Wanted: the housing of the robot's right headlight, 30 a year. The left one has the mirrored shape, and there is no money for moulds.

It sits in an opening in the upright nose, which is 2 mm painted aluminium. Seen from the front, with x to the right and y up from the datum in the nose's outer face, the opening's corners are (36, 17), (45, −17), (36, −24), (8, −12), (−41, 2) and (−47, 17), rounded to 4 mm.

A 3 mm opal lens follows the opening 2.8 mm inside its edge. It should end up 1 mm proud of the nose.

The light is a 3 W LED module. Its board is 40 x 10 mm, centred at (6, 6), and its light side should stay about 8 mm behind the lens. Behind the board sits a 57 x 22 mm heat sink that needs open air; the light side stands 4.5 mm above the sink's face. 60 mm are free behind the nose. Rain and spray come from both sides.

Sixty odd-shaped housings a year, thirty of each hand, rule out a mould. PA12 printed from powder needs no tool, and the mirrored one costs nothing extra to prepare.

The body follows the opening with 0.3 mm of clearance and stands 1 mm proud. Behind the sheet, a 2 mm flange reaches 6 mm past the opening; bonded there, it holds the housing and seals the nose.

A 3 mm deep recess takes the lens with 0.2 mm to spare all round, and a ledge 1.6 mm wide carries it for bonding. Below it the cavity goes down to 12 mm behind the nose's face. Of the 4.5 mm from the heat sink to the board's light side, the floor takes 2.5 mm; the other 2 mm stand in the cavity, so the light side ends 8 mm behind the lens. The walls are 3.9 mm thick.

The floor is 2.5 mm thick, with a 40.6 x 10.6 mm window for the board. The larger heat sink covers that window from behind, where it is bonded, and most of its heat goes to the open air instead of into the plastic.

The part in build123d (millimetres):

```python
"""Right headlight."""

from build123d import *

SKIN = 2
HEADLIGHT = ((-36, 17), (-45, -17), (-36, -24), (-8, -12), (41, 2), (47, 17))
LED_AT = (6, 6, -12)
LED_BOARD = (40, 10, 2)
LED_PLAY = 0.3
HEADLIGHT_FLOOR = 2.5
ADD, CUT = Mode.ADD, Mode.SUBTRACT


def block(x0, x1, y0, y1, z0, z1, r=0, mode=ADD):
    """A rectangle with corners of radius r, extruded from z0 to z1."""
    with BuildSketch(Plane.XY.offset(z0)) as sketch:
        with Locations(((x0 + x1) / 2, (y0 + y1) / 2)):
            RectangleRounded(abs(x1 - x0), abs(y1 - y0), r) if r else Rectangle(abs(x1 - x0), abs(y1 - y0))
    extrude(sketch.sketch, z1 - z0, mode=mode)


def prism(points, height, plane=Plane.XY, r=0, grow=0, mode=ADD):
    """A polygon with corners of radius r, grown all round, and extruded."""
    turning = sum(a[0] * b[1] - b[0] * a[1] for a, b in zip(points, [*points[1:], points[0]]))
    with BuildSketch(plane) as sketch:
        Polygon(*(points if turning > 0 else points[::-1]), align=None)
        if grow:
            offset(amount=grow, kind=Kind.INTERSECTION)
        if r:
            fillet(sketch.vertices(), r)
    extrude(sketch.sketch, height, dir=plane.z_dir, mode=mode)


def headlight_outline(side):
    return [(side * x, y) for x, y in HEADLIGHT]


side = -1

outline, x, (y, floor) = headlight_outline(side), -side * LED_AT[0], LED_AT[1:]
back, (half_l, half_w) = floor - HEADLIGHT_FLOOR, [size / 2 + LED_PLAY for size in LED_BOARD[:2]]
with BuildPart() as part:
    prism(outline, 1 - back, Plane.XY.offset(back), r=3.7, grow=-0.3)
    prism(outline, 2, Plane.XY.offset(-SKIN - 2), r=8, grow=6)
    prism(outline, 3, Plane.XY.offset(-2), r=2, grow=-2.6, mode=CUT)
    prism(outline, 11, Plane.XY.offset(floor), r=1.5, grow=-4.2, mode=CUT)
    block(x - half_l, x + half_l, y - half_w, y + half_w, back, floor, mode=CUT)  # window for the LED module

result = part.part
```
